- Outer body of a linear ball bushing; it carries radial load from the housing to four rows of balls. 1,000,000 a year.
- Datum: axis and mid-length. Housing seat 15 × 24 mm. Two snap ring grooves: 1.1 mm wide, 14.3 mm root, 17.5 mm over outer faces.
- 1.588 mm balls on an 8 mm shaft, loaded at 0, 90, 180 and 270°. Lanes are straight to ±7.29 mm and float ±0.1 mm.
- Balls then turn, their centres reaching ±8.91 mm, and return 37.7° further round with centres at 5.29 mm radius.
- The plastic retainer is 20.6 mm long, needs 0.2 mm end play and must not rotate.
- Each end seal: 12.6 mm steel ring inward, 13.4 mm rubber rim needing 0.15 mm squeeze a side. Above the ring's inner face the rim reaches 0.8 mm and the lip 1.5 mm; the lip stays inside the sleeve.
- Worst load: 400 N over one row. Hardened walls: 0.8 mm minimum, chamfers aside.

The balls need a hard track, so I use 100Cr6, turned from tube, broached, hardened, then ground outside, on the ends and on the raceways.

Four ribs stand at 8 + 2 × 1.588 = 11.176 mm. Returning balls reach 12.18 mm across, so the channels are 12.4 mm. One flank is a gentle ramp for the balls to cross; the other is steep and stops the retainer turning.

The straight raceway is 14.3 mm. It ends 0.14 mm before each bend, more than the 0.1 mm float, then tapers and flares to 12.2 mm, so each ball starts to lose its load before it turns.

Retainer plus play puts the shoulders 20.8 mm apart, leaving 1.6 mm at each end: enough for the 1.5 mm lip. The rim's squeeze sets a 13.1 mm groove. A 12.7 mm mouth passes the ring and the broach, yet traps the rim. Groove walls are 0.95 mm or more. At 400 N over nine balls, the raceway sees about 5,300 MPa, where denting begins.

CAD program (build123d, mm):

```python
"""Sleeve."""

from math import radians, tan
from build123d import *

SHAFT_D = 8  # rod LM8
OUTER_D, LENGTH = 15, 24  # bush seat LM8
GROOVE_D, GROOVE_W, GROOVE_SPAN = 14.3, 1.1, 17.5  # LM8 grooves for 15 mm snap rings
EDGE_CHAMFER = 0.3
MOUTH_D, MOUTH_DEPTH, MOUTH_CHAMFER = 12.7, 0.6, 0.2
SEAT_D, SEAT_DEPTH = 13.1, 1.6  # groove for the seal's rim; its inner wall is the end ring's shoulder
CHANNEL_D, CHANNEL_FILLET = 12.4, 1  # room for the returning balls
RAMP_TOP, RAMP_FOOT = 7, 28  # degrees from the load lane: the rib's gentle flank, which the turns cross
KEY_FOOT, KEY_TOP = 57, 63  # degrees from the load lane: the next rib's steep flank
RACE_L = 14.3  # straight raceway for nine balls, shorter than the lane by more than the end play
EASE_L, EASE_DROP = 0.25, 0.01  # ground taper on which a ball takes up its load
FLARE_D, FLARE_ANGLE = 12.2, 20  # the ribs fall away to this over the turns
CIRCUITS = 4
BALL_D = 1.588
RACE_D = SHAFT_D + 2 * BALL_D
END_Z = LENGTH / 2
SEAT_Z = END_Z - SEAT_DEPTH
EASE_D, EASE_Z = RACE_D + 2 * EASE_DROP, RACE_L / 2 + EASE_L
FLARE_Z = EASE_Z + (FLARE_D - EASE_D) / 2 / tan(radians(FLARE_ANGLE))
SEAL_T = SEAT_DEPTH - MOUTH_DEPTH


def ribbed_bore(crest_d=RACE_D):
    """Section of the sleeve's bore: load ribs, and between them return channels with a ramp and a key flank."""
    ramp_top, key_top = (Vector(RACE_D / 2, 0).rotate(Axis.Z, angle) for angle in (RAMP_TOP, KEY_TOP))
    with BuildSketch() as channel:
        with BuildLine():
            floor = CenterArc((0, 0), CHANNEL_D / 2, RAMP_FOOT, KEY_FOOT - RAMP_FOOT)
            Polyline(floor @ 1, key_top, (0, 0), ramp_top, floor @ 0)
        make_face()
        fillet(channel.vertices().group_by(SortBy.DISTANCE)[-1], CHANNEL_FILLET)
    with BuildSketch() as bore:
        Circle(crest_d / 2)
        with PolarLocations(0, CIRCUITS):
            add(channel.sketch)
    return bore.sketch


with BuildPart() as sleeve:
    with BuildSketch():
        Circle(OUTER_D / 2)
        add(ribbed_bore(), mode=Mode.SUBTRACT)
    extrude(amount=END_Z)
    with BuildSketch(Plane.XZ):  # raceway's eased end, flare, seal groove and mouth
        Polygon((0, RACE_L / 2), (RACE_D / 2, RACE_L / 2), (EASE_D / 2, EASE_Z), (FLARE_D / 2, FLARE_Z),
                (FLARE_D / 2, SEAT_Z), (SEAT_D / 2, SEAT_Z), (SEAT_D / 2, SEAT_Z + SEAL_T),
                (MOUTH_D / 2, SEAT_Z + SEAL_T), (MOUTH_D / 2, END_Z), (0, END_Z), align=None)
    revolve(axis=Axis.Z, mode=Mode.SUBTRACT)
    chamfer(sleeve.edges().group_by(Axis.Z)[-1].sort_by(SortBy.RADIUS)[-1], EDGE_CHAMFER)
    chamfer(sleeve.edges().group_by(Axis.Z)[-1].sort_by(SortBy.RADIUS)[0], MOUTH_CHAMFER)
    with BuildSketch(Plane.XZ):  # snap ring groove
        with Locations((GROOVE_D / 2, GROOVE_SPAN / 2)):
            Rectangle(OUTER_D - GROOVE_D, GROOVE_W, align=(Align.MIN, Align.MAX))
    revolve(axis=Axis.Z, mode=Mode.SUBTRACT)
    mirror(about=Plane.XY)

result = sleeve.part
```
